- Joins the arm of a revolving door to its lower bearing and carries the door's weight.
- Datum: lower face of the bearing, z up on the door's axis, mm.
- Bearing 6002: 32 outside, 15 bore, 9 wide; its inner ring is 20.4 across and stands still. The outer ring turns with the door.
- A fixed pivot runs on upward through the middle, 14 thick.
- Arm: 3 mm steel sheet, underside at z 17, centre hole 33.2, three 4.5 holes on radius 21.5 at 120°. M4 x 12 screws come from above.
- A fixed shelf lies at z −6.
- Load: about 15 N of weight, and up to 460 N sideways if somebody forces the locked door. It swings 100° at 40° a second.
- One per robot, 3,000 a year.

The bearing's seat and the arm's centring must share one axis, or the door's gap varies as it turns. A turned part gives both. I bore it from 6061-T6 bar and tap it in a jig.

The seat is 31.99 mm, so the outer ring is pressed in. Above it the bore narrows to 27 mm and forms a shoulder that rests on the outer ring; the door's weight goes down through it. At 27 mm the bore still clears the fixed inner ring by 3.3 mm and the pivot by 6.5 mm all round.

The body is 54 mm across and 17 mm high, which brings its flange face to the arm. A 33 mm spigot, 3 mm high, centres the arm with 0.2 mm of play and ends flush with its top. The three M4 threads go right through; the screws use 9 mm of them, ample for aluminium.

CAD program (FreeCAD, mm):

```python
"""Door hub."""

import math
import FreeCAD as App
import Part
from FreeCAD import Vector

DOOR_Z0 = 604
FLOOR_Z = 37
FLOOR_T = 6
SPACER_L = 157
DECK_T = 4
RISER_L = 96
PLATE_T = 4
POST_L = 270
FLOOR_TOP = FLOOR_Z + FLOOR_T
DECK_Z = FLOOR_TOP + SPACER_L
DECK_TOP = DECK_Z + DECK_T
TRAY_Z = DECK_TOP + RISER_L
TRAY_TOP = TRAY_Z + PLATE_T
SHELF_Z = TRAY_TOP + POST_L
SHELF_TOP = SHELF_Z + PLATE_T
ARM_T = 3
ARM_Z = DOOR_Z0 - ARM_T
LOWER_BEARING = (15, 20.4, 32, 9)
LOWER_SEAT_D = LOWER_BEARING[2] - 0.01
HUB_D, HUB_BORE, HUB_SPIGOT_D, HUB_SCREW_R, HUB_Z = 54, 27, 33, 21.5, SHELF_TOP + 6


def polar(r, bearing):
    """x, y at a radius and an angle in degrees, counted from -Y toward +X."""
    return r * math.sin(math.radians(bearing)), -r * math.cos(math.radians(bearing))


HUB_POINTS = [polar(HUB_SCREW_R, a) for a in (0, 120, 240)]


def lathed(*outline):
    """A solid of revolution about z through (r, z) corners."""
    points = [Vector(r, 0, z) for r, z in outline]
    profile = Part.Face(Part.makePolygon(points + points[:1]))
    return profile.revolve(Vector(0, 0, 0), Vector(0, 0, 1), 360)


seat, width, face = LOWER_SEAT_D / 2, LOWER_BEARING[3], ARM_Z - HUB_Z
top = face + ARM_T
hub = lathed((seat + 0.5, 0), (HUB_D / 2, 0), (HUB_D / 2, face), (HUB_SPIGOT_D / 2, face), (HUB_SPIGOT_D / 2, top - 0.5), (HUB_SPIGOT_D / 2 - 0.5, top),
             (HUB_BORE / 2, top), (HUB_BORE / 2, width), (seat, width), (seat, 0.5))
hub = hub.cut([Part.makeCylinder(2, 2 * top, Vector(x, y, -top)) for x, y in HUB_POINTS])

result = hub
Part.show(result)
```
